The body of a three-pole thermal overload relay (600 V, 32 A, 45 mm wide, air from -20 to 60 °C) fixes it to a starter's plate, locates it under a contactor and keeps the poles apart; 50,000 a year are needed. From its lower left corner, right and up, M4 screws sit at 6.1/6 and 38.9/73.7 mm, and the contactor's underside is 78 mm up, with a recess 20.2 mm wide and 6 mm deep centred at 22.8 mm. Three 1.3 mm brass brackets at 9.25, 19.55 and 29.85 mm, centred 53 mm up, enter from the front until their 18 mm shoulders stop 48 mm from the plate and their barbed 15 mm legs 24 mm from it; a fault pushes neighbours apart with 22 N, heater packs follow, and a switch block on the right has two 3 mm pegs at 39.2 mm, 15 and 36 mm up. Each bracket carries a 2.3 mm pin, 62.6 mm from the plate, that rises to the contactor, and a heated strip that bends to the right, toward the switch; the hottest strip pushes one trip bar that way, and the coldest holds a second one back. The bars lie 10 mm from the plate, centred 53 mm up, and go in from the back under a snap-in cover. A hold-down for the packs snaps into the floor, centred at 16.2 mm, with its release button 37 mm from the plate.

Three live poles need walls between them, and the brackets and packs all enter from the front, so the housing is a row of deep bays open that way. It is injection moulded in PBT-GF30 V0, which insulates and resists flame. The bays have 0.55° of draft, so the partitions grow from about 1.3 mm at the front toward the back. They step back lower down to let the packs in.

Each bracket is gripped over 8 mm at its shoulders and again at its legs. These grooves are 1.26 mm wide for 1.3 mm brass, so they wedge it against the 22 N. Teeth behind the leg grooves catch its barbs.

The foot is 8 mm deep but cored from the back to walls of about 2 mm. The top lug is 19.9 mm wide and 5.5 mm high, which clears the contactor's recess. The right side stays open for the switch, with two 3.1 mm peg holes.

CAD program (CadQuery, mm):

```python
"""Housing."""

import math

import cadquery as cq

DRAFT, SHUT_OFF = 0.55, 3
PLAY = 0.2
WIDTH, FRONT, BOTTOM, TOP = 45, -83.5, 14, 64
CEILING, FLOOR = 62.7, 16.0  # inside heights at the front; they close in with the draft
BARRIER_FRONT, BARRIER_BACK, BARRIER_TOP, HOOD_FRONT = -68.3, -51.5, 70.9, -57.3
FOOT_FRONT, EAR_BACK, EAR_TOP, LUG_TOP = -8, -1.5, 78, 83.5
PLATE_FRONT, PLATE_BACK, LEDGE = -6, -4, -11  # back plate and cross passage
PASSAGE, TRIP_ROOM = (44.6, 61.2), -20.5
FIXING_D, FIXINGS = 4.6, [(38.9, 73.7), (6.1, 6)]  # for M4 screws
VENT_W, VENTS = 2.7, [(5, -39.2, -47), (16.2, -17, -47), (39.6, -12.6, -23.7)]
PITCH, POLE_Z = 10.3, 53
POLES = [9.25 + i * PITCH for i in range(3)]  # middle planes of the brackets
SEAT_Y, SHOULDER, GRIP, LEG_Z = -24, -24, 8, 7.5  # each bracket is gripped at its legs' ends and at its shoulders
BRACKET_T = 1.3
BRACKET_W = 18
TOOTH = 1.9
PRONG_Z = 6.9
PIN_Y = -62.6
BAR_Y = -10
SPINE = (3.5, 6.4)
LINK, LINK_ARM, LINK_PIN = (34.6, 53.5), 5.5, 2
BIAS_AT = (LINK[0] + LINK_PIN / 2, BAR_Y + 1.75, LINK[1] + LINK_ARM)
BIAS_L = 8.3
BIAS_D = 2.6
HOLD_AT = (16.2, -8, 16.73)
HOLD_LEG = (7.5, 11.5)
HOLD_HOOK = -10
HOLD_BAR = (-29, 4)
CASE_X = 33.4
SEAM = 43.2
DIAL_X = 39.2
PEGS, PEG_D = [(15, PLATE_FRONT, PLATE_BACK), (36, -2.6, -1.1)], 3  # height, root and underside of the head


def rect(u0, u1, v0, v1):
    return [(u0, v0), (u1, v0), (u1, v1), (u0, v1)]


def inset(outline, distance):
    """Moves every side of an outline inwards, keeping the corners sharp."""
    points = [cq.Vector(*p) for p in outline]
    before, after = points[-1:] + points[:-1], points[1:] + points[:1]
    if sum(p.cross(q).z for p, q in zip(points, after)) < 0:
        distance = -distance
    moved = []
    for a, b, c in zip(before, points, after):
        u, v = (b - a).normalized(), (c - b).normalized()
        corner = b + (v - u) * (distance / u.cross(v).z)
        moved.append((corner.x, corner.y))
    return moved


def pad(axis, start, end, outline, taper=DRAFT):
    """Sketches an outline across an axis and extrudes it from start to end, narrowing by the draft."""
    plane, way = {"x": ("YZ", 1), "y": ("XZ", -1), "z": ("XY", 1)}[axis]
    depth = way * (end - start)
    sketch = cq.Workplane(plane).workplane(offset=way * start).polyline(outline).close()
    if not taper:
        return sketch.extrude(depth)
    narrowed = inset(outline, abs(depth) * math.tan(math.radians(taper)))
    return sketch.workplane(offset=depth).polyline(narrowed).close().loft(ruled=True)


def cone(start, end, at, d, taper=DRAFT):
    """Round pad along y, from start back to end"""
    height = end - start
    end_radius = d / 2 - height * math.tan(math.radians(taper))
    return cq.Workplane(obj=cq.Solid.makeCone(d / 2, end_radius, height, cq.Vector(at[0], start, at[1]), cq.Vector(0, 1, 0)))


def back_cores():
    """Rooms for the trip lever, for the hot strips and for the brackets' barbs"""
    cores = [pad("y", LEDGE, TRIP_ROOM, rect(32.4, 35, 45, 61), SHUT_OFF)]
    for x in POLES:
        cores.append(pad("y", LEDGE, -26, rect(x - 1.1, x + 1.5, POLE_Z - 6.1, POLE_Z + 6.1), SHUT_OFF))
        for side in (-1, 1):
            cores.append(pad("y", LEDGE, SEAT_Y + TOOTH - 0.1, rect(x - 1.1, x + 0.85, POLE_Z + side * 5, POLE_Z + side * (LEG_Z + 0.4))))
    return cores


walls = [1.55] + [x + 2.3 for x in POLES]  # left faces of the three bays, at the front
housing = pad("x", 0, WIDTH, [(0, 0), (0, 54.5), (EAR_BACK, 54.5), (EAR_BACK, TOP), (BARRIER_FRONT, TOP), (BARRIER_FRONT, 20), (-52, 20),
                              (-52, BOTTOM), (FOOT_FRONT - 0.15, BOTTOM), (FOOT_FRONT, 0.1)], 0)
housing = housing.union(pad("x", 0, 2, [(FRONT, 21.8), (FRONT, 71), (-82, 72.4), (BARRIER_BACK - 0.1, 71.5), (BARRIER_BACK, TOP),
                                        (BARRIER_BACK, BOTTOM), (-62.5, BOTTOM)], 0))
housing = housing.cut(pad("y", FRONT, BARRIER_BACK, rect(walls[0], 4, TOP - 0.31, 74)))
housing = housing.cut(pad("y", FRONT, BARRIER_FRONT, rect(walls[0], 4, 60, 66)))
housing = housing.cut(pad("y", FRONT, -52, rect(walls[0], 46, 12, 22)))

# Three pole bays, with the partitions stepped down for the heater packs
for left, x in zip(walls, POLES):
    housing = housing.cut(pad("y", FRONT, PLATE_FRONT, rect(left, x + 1.3, FLOOR, CEILING)))
for depth, height in [(-63, 60.4), (-42, 44.8), (-31, 28.5)]:
    housing = housing.cut(pad("y", FRONT, depth, rect(5, 36, FLOOR, height)))

# Bay of the switch
housing = housing.cut(pad("y", FRONT, -24.5, rect(32.5, 47, 7, CEILING)))
housing = housing.cut(pad("y", FRONT, PLATE_FRONT, [(32.5, 8.1), (47, 8.1), (47, 42.85), (43.8, 42.85), (43.8, CEILING), (32.5, CEILING)]))
housing = housing.cut(pad("y", PLATE_FRONT, -2.4, rect(33.25, 46, 20.8, 42.1)))
housing = housing.cut(pad("y", FRONT, -60.5, rect(32.9, 47, 60, 66)))
housing = housing.cut(pad("y", -60.5, -56.2, [(DIAL_X - 1.6, 61.8), (DIAL_X + 1.6, 61.8), (DIAL_X + 2.6, 64.4), (DIAL_X - 2.6, 64.4)]))  # dovetail

# Hood and grooved barriers round the pins
housing = housing.union(pad("z", TOP, 69.6, rect(1, 33, HOOD_FRONT, BARRIER_BACK)))
for left, x in zip(walls, POLES):
    housing = housing.cut(pad("y", FRONT, BARRIER_BACK - 1.8, rect(left, x + 1.3, TOP - 0.3, 68.4)))
for barrier in [
    [(10.15, 63), (11.85, 63), (11.85, 66.9), (14.05, 66.9), (14.05, BARRIER_TOP), (12.1, BARRIER_TOP), (12.1, 68.8),
     (10.8, 68.8), (10.8, BARRIER_TOP), (8.7, BARRIER_TOP), (8.7, 66.9), (10.15, 66.9)],
    [(20.45, 63), (22.15, 63), (22.15, 66.4), (23.35, 66.4), (23.35, BARRIER_TOP), (21.35, BARRIER_TOP), (21.35, 68.8),
     (20.05, 68.8), (20.05, BARRIER_TOP), (17.9, BARRIER_TOP), (17.9, 66.9), (20.45, 66.9)],
    rect(30.8, 33.05, 63, BARRIER_TOP),
]:
    housing = housing.union(pad("y", BARRIER_BACK - 0.1, BARRIER_FRONT, barrier))
housing = housing.union(pad("y", HOOD_FRONT + 0.2, BARRIER_FRONT, rect(4.9, 9.5, 69.1, 70.7)))
housing = housing.union(pad("y", HOOD_FRONT + 0.2, BARRIER_FRONT, rect(23, 27.8, 68.4, 70.1)))
for x in POLES:
    housing = housing.cut(pad("y", FRONT, PIN_Y + 1.8, rect(x - 3.6, x + 1.1, 61, TOP + 0.4)))

# Grooves for the brackets, the heaters' stop wall and the cross passage
housing = housing.union(pad("y", PLATE_FRONT, LEDGE, rect(1, 44, 42.15, 63)))
housing = housing.union(pad("y", PLATE_FRONT, SEAT_Y, rect(1, 32, 36.5, 38.3)))
for x in POLES:
    housing = housing.union(pad("y", LEDGE, -41, rect(x - 2.2, x + 1.5, 42.4, 46.8)))
    housing = housing.union(pad("y", LEDGE, -41, rect(x - 2.2, x + 1.5, 59.2, 63.2)))
    for side in (-1, 1):
        housing = housing.union(pad("y", -41, -59, rect(x - 1.9, x + 2.5, POLE_Z + side * (LEG_Z + PLAY), POLE_Z + side * 10.3)))
    for seat, half, mouth, flare in [(SEAT_Y, LEG_Z, -45, DRAFT), (SEAT_Y + SHOULDER, BRACKET_W / 2, -59, 5)]:
        groove = rect(x - BRACKET_T / 2 + 0.02, x + BRACKET_T / 2 - 0.02, POLE_Z - half + 0.02, POLE_Z + half - 0.02)
        housing = housing.cut(pad("y", seat, seat - GRIP, groove, 0))
        housing = housing.cut(pad("y", seat - GRIP, mouth, groove, -flare))
    housing = housing.cut(pad("y", SEAT_Y, SEAT_Y + TOOTH, rect(x - 0.8, x + 0.68, POLE_Z - PRONG_Z - 0.05, POLE_Z + PRONG_Z + 0.05), 0))

# Ear and coupling lug
housing = housing.union(pad("z", TOP, EAR_TOP, rect(2.4, 42.8, FOOT_FRONT, EAR_BACK)))
housing = housing.edges("|Y and >Z").fillet(1.2)
housing = housing.union(pad("z", TOP, LUG_TOP, [(12.7, -7.6), (12.7, -10.5), (21.5, -10.5), (21.5, -12.4), (23.9, -12.4), (23.9, -10.5),
                                                (32.9, -10.5), (32.9, -7.6), (27.8, -7.6), (27.8, -4.6), (25.8, -2.4), (19.6, -2.4),
                                                (17.6, -4.6), (17.6, -7.6)]))
housing = housing.edges(">Z").chamfer(0.4)
housing = housing.cut(pad("z", EAR_TOP, TOP, rect(32.8, 34.5, -8.4, -7.3)))  # groove beside the lug

# The foot is cored from the back
housing = housing.cut(pad("y", 0, PLATE_BACK, [(2.2, 16), (31.2, 16), (31.2, 43.4), (SEAM, 43.4), (SEAM, 62), (2.2, 62)]))
housing = housing.cut(pad("y", PLATE_BACK, LEDGE - 0.01, rect(2.4, 43, *PASSAGE)))
for core in back_cores():
    housing = housing.cut(core)
for x in POLES:  # guides of the bars
    for side in (-1, 1):
        housing = housing.union(pad("y", LEDGE - 0.1, -7.5, rect(x - 2.15, x - 1.1, POLE_Z + side * (SPINE[1] + 0.1), POLE_Z + side * 8.6)))
housing = housing.union(pad("y", TRIP_ROOM, -34, rect(32.5, CASE_X + 0.05, 59, 60.4)))  # this rib wedges the switch's tongue against the side wall
housing = housing.cut(pad("y", 0, PLATE_BACK, rect(33.2, SEAM, 10.5, 19)))
for core in [rect(2, 31.2, 2, 12.4), rect(33.2, SEAM, 2, 7), rect(4.2, 12.6, 65, 76.4), rect(33, 41.4, 65, 76.4)]:
    housing = housing.cut(pad("y", 0, PLATE_FRONT, core))
housing = housing.cut(pad("y", 0, -8.2, [(14.4, 65), (31.2, 65), (31.2, 76.4), (25, 76.4), (25, 81.7), (20.4, 81.7), (20.4, 76.4), (14.4, 76.4)]))
housing = housing.cut(pad("y", 0, -6.3, rect(42, 46, 54.5, 58.4)))  # round-ended notch in the side
housing = housing.cut(cq.Workplane("YZ", origin=(42, -6.3, 56.45)).circle(3.75 / 2).extrude(4))
housing = housing.union(pad("y", LEDGE, -8.2, rect(42.3, 43.2, 56.8, 61.4), 0))  # seat of the bar spring
housing = housing.cut(
    cq.Workplane("YZ", origin=(40, (BIAS_AT[1] - 7) / 2, BIAS_AT[2]))
    .slot2D(-7 - BIAS_AT[1] + BIAS_D + PLAY, BIAS_D + PLAY)
    .extrude(BIAS_AT[0] + BIAS_L - 40)
)
housing = housing.cut(pad("y", -7, 0, rect(42, BIAS_AT[0] + BIAS_L, 57, BIAS_AT[2] + (BIAS_D + PLAY) / 2), -DRAFT))
for rib in [(32.6, 35), (41.2, 42.2)]:  # ribs and a boss bear the fixing screws' load
    housing = housing.union(pad("y", PLATE_FRONT, 0, rect(*rib, 64.5, 76.8)))
housing = housing.union(cone(PLATE_FRONT, 0, FIXINGS[1], 8.6))
for at in FIXINGS:
    housing = housing.cut(cone(-9, 0, at, FIXING_D, -DRAFT))
for z, root, head in PEGS:
    peg = cq.Workplane("XZ", origin=(DIAL_X, head, z))
    housing = housing.cut(peg.circle((PEG_D + PLAY / 2) / 2).extrude(head - root))
    housing = housing.cut(cq.Workplane("XZ", origin=(DIAL_X, head, z)).circle(3).extrude(head))
for x, back, front in VENTS:
    middle, length = (back + front) / 2, back - front + VENT_W
    vent = cq.Workplane("XY", origin=(x, middle, TOP)).slot2D(length, VENT_W, 90).extrude(61.7 - TOP)
    bevel = (
        cq.Workplane("XY", origin=(x, middle, TOP - 0.25))
        .slot2D(length + 0.5, VENT_W + 0.5, 90)
        .extrude(1)
        .edges("<Z")
        .chamfer(0.25)
    )
    housing = housing.cut(vent).cut(bevel)

# Vent, button hole and catch windows in the underside
x, y, _ = HOLD_AT
housing = housing.cut(cq.Workplane("XY", origin=(x, -20, BOTTOM)).slot2D(16 + VENT_W, VENT_W, 90).extrude(17 - BOTTOM))
housing = housing.cut(cq.Workplane("XY", origin=(x, y + HOLD_BAR[0], BOTTOM)).circle(7.6 / 2).extrude(17 - BOTTOM))
for side in (-1, 1):
    window = rect(x + side * (HOLD_LEG[1] - 2.2), x + side * (HOLD_LEG[1] + 0.05), y + HOLD_HOOK - 1.6, y + HOLD_HOOK + 1.6)
    housing = housing.cut(pad("z", BOTTOM, 17, window, 0))

result = housing
```
